- Carries one small servo valve and holds a robot joint still when supply pressure fails. Eight per machine, 80 a year.
- On top: a servo valve to ISO 10372 size 01, with four ports on a 12.2 mm circle and M4 screws at 23.8 × 26.2 mm. The screws run on into the structure below.
- Inside, one for each of the two work lines: a check cartridge, M12 × 1, with an 8 mm nose reaching 22 mm in and sealing at 19.5 mm. Oil enters at the nose and leaves by the side.
- An 8 mm pilot piston must push each cartridge open for as long as supply pressure is present.
- Hoses: pressure and return M10 × 1, work lines M8 × 1.
- Some blocks sit between plates 76 mm apart, at 68 mm pitch. The valve stands 40 mm tall.
- Up to 230 bar; dusty surroundings.

Two cartridges and two pilot pistons share one axis, so a single 8 mm bore through the block's 80 mm length serves all four. The cartridges screw in from the ends and the pistons work back to back in the middle. A 2.5 mm drilling from the pressure port feeds the space between them. Supply pressure drives both outwards and opens both checks; without it they shut.

Four slanted 3.5 mm drillings join the valve's ports to this bore and to the feed ports. The work ports are on top, 29 mm either side of the middle, directly over the cartridges' side outlets.

I mill it from 6061-T6, 40 mm wide and 26 mm high, and anodise it. With the valve it stands 66 mm tall, 10 mm less than the gap. The thinnest wall is 3.5 mm, under the cartridge thread. That is thick for a 12 mm bore, so I reckon it as a thick tube, 12 mm inside and 19 mm outside: 23 MPa × (19² + 12²) / (19² − 12²) = 54 MPa at the bore, a fifth of the 276 MPa at which 6061-T6 yields.

At 80 a year a drilling jig for the cross holes pays; a casting would still need every bore machined.

The model, in CadQuery:

```python
"""Lock valve block. Oil from the servo valve enters each cartridge's nose, and leaves by its side for the work port."""

import cadquery as cq

BLOCK_L, BLOCK_W, BLOCK_H, GALLERY_Z, PORT_CIRCLE = 80, 40, 26, 9.5, 12.2  # face to ISO 10372 size 01
PILOT_D = 8
WORK_PORTS = [(s * 29, 0) for s in (-1, 1)]

block = (
    cq.Workplane("XY")
    .box(BLOCK_L, BLOCK_W, BLOCK_H, centered=(True, True, False))
    .faces(">Z").workplane(origin=(0, 0, BLOCK_H))
    .rarray(23.8, 26.2, 2, 2).hole(4.5)
    .pushPoints(WORK_PORTS).cboreHole(7, 8, 8.5, BLOCK_H - GALLERY_Z)
)

# slanting drillings from the valve's ports
r = PORT_CIRCLE / 2
for port, end in zip(((r, 0), (0, r), (-r, 0), (0, -r)), ((14.5, 0), (0, 9.8), (-14.5, 0), (0, -9.8))):
    bottom = cq.Vector(*end, GALLERY_Z)
    slant = cq.Vector(*port, BLOCK_H) - bottom
    drilling = cq.Workplane(cq.Plane(origin=bottom, normal=slant)).circle(3.5 / 2).extrude(slant.Length + 2)
    block = block.cut(drilling)

gallery = cq.Workplane("XY", origin=(0, 0, GALLERY_Z))

# pressure, return: M10 x 1, 8 deep
y = BLOCK_W / 2
feed_port = (
    gallery
    .polyline([(0, y), (5, y), (5, y - 8), (4.5, y - 8), (4.5, y - 10), (0, y - 10)]).close()
    .revolve(360, (0, 0, 0), (0, 1, 0))
)
block = block.cut(feed_port).cut(feed_port.mirror("XZ"))

# supply pressure, to the backs of the pilot pistons
supply = cq.Workplane("XZ", origin=(0, -BLOCK_W / 2, GALLERY_Z)).circle(2.5 / 2).extrude(-BLOCK_W / 2)
block = block.cut(supply)

# cartridge cavities, with the drill's point
x = BLOCK_L / 2
cavity = (
    gallery
    .polyline([(x, 0), (x, 6), (x - 7, 6), (x - 7, 5.5), (x - 16, 5.5), (x - 16 - 0.3 * 11, 0)]).close()
    .revolve(360, (0, 0, 0), (1, 0, 0))
)
block = block.cut(cavity).cut(cavity.mirror("YZ"))

pilot = cq.Workplane("YZ", origin=(-BLOCK_L / 2, 0, GALLERY_Z)).circle(PILOT_D / 2).extrude(BLOCK_L)
block = block.cut(pilot)

result = block
```
